To switch a toy drone on, and to stop it in an emergency, a finger pushes this part inward against a small switch under the circuit board; the toy sees falls and rough play, and 300,000 parts are needed a year. Distances run outward from the toy's centre line and down from the board's underside: the switch's plunger, 1.7 mm wide and 0.9 mm high, ends at 14.2 mm with its middle 0.7 mm down, and needs 2.2 N over 0.2 mm. The way out is an opening 3 mm wide, from the board's level to 2.1 mm down, in a wall with an inner stop at 15.4 mm, just below the opening, and an outer face at 17.3 mm; the part must not fall out, nor hold the switch down at rest.

A stop button must never jam or rest on its switch. At rest, this one leaves 0.3 mm before the plunger, which takes up the tolerances. Its full stroke is then 0.3 + 0.2 = 0.5 mm.

It is a single ABS moulding, 4 mm long. The shank is 2.6 × 1.8 mm, which leaves 0.2 mm a side across the 3 mm opening. It ends 18.5 mm from the centre line, 1.2 mm proud of the wall, so 0.7 mm still stands out when it is fully pressed.

A flange 4.2 mm wide and 0.9 mm thick reaches below the opening and rests against the inner stop there, so the button cannot fall out. The flange is 2.9 mm high, and it grows only downward from the shank. Its top stays level with the shank and so clear of the board, while its face still covers the whole plunger. The outer edge is rounded by 0.3 mm for the finger.

CAD program (CadQuery, mm):

```python
"""Button. Along +Z from the face that bears on the switch; X is across, Y up."""

import cadquery as cq

POD_D = 34.2
SWITCH = (2.9, 3.5, 1.35)
SWITCH_X = 12.1
PLUNGER_L = 0.65
BUTTON_W, BUTTON_H, BUTTON_PROUD = 2.6, 1.8, 1.4
BUTTON_FLANGE = (0.9, 4.2, 2.9)
BUTTON_GAP = 0.3  # idle stroke, so that no tolerance holds the switch down
BUTTON_X = SWITCH_X + SWITCH[0] / 2 + PLUNGER_L + BUTTON_GAP

flange = (
    cq.Workplane("XY")
    .center(0, (BUTTON_H - BUTTON_FLANGE[2]) / 2)
    .rect(*BUTTON_FLANGE[1:])
    .extrude(BUTTON_FLANGE[0])
    .edges("|Z")
    .fillet(0.5)
)

button = (
    cq.Workplane("XY")
    .workplane(offset=BUTTON_FLANGE[0])
    .rect(BUTTON_W, BUTTON_H)
    .extrude(POD_D / 2 + BUTTON_PROUD - BUTTON_X - BUTTON_FLANGE[0])
    .edges("|Z")
    .fillet(0.5)
    .faces(">Z")
    .edges()
    .fillet(0.3)
    .union(flange)
)

result = button
```
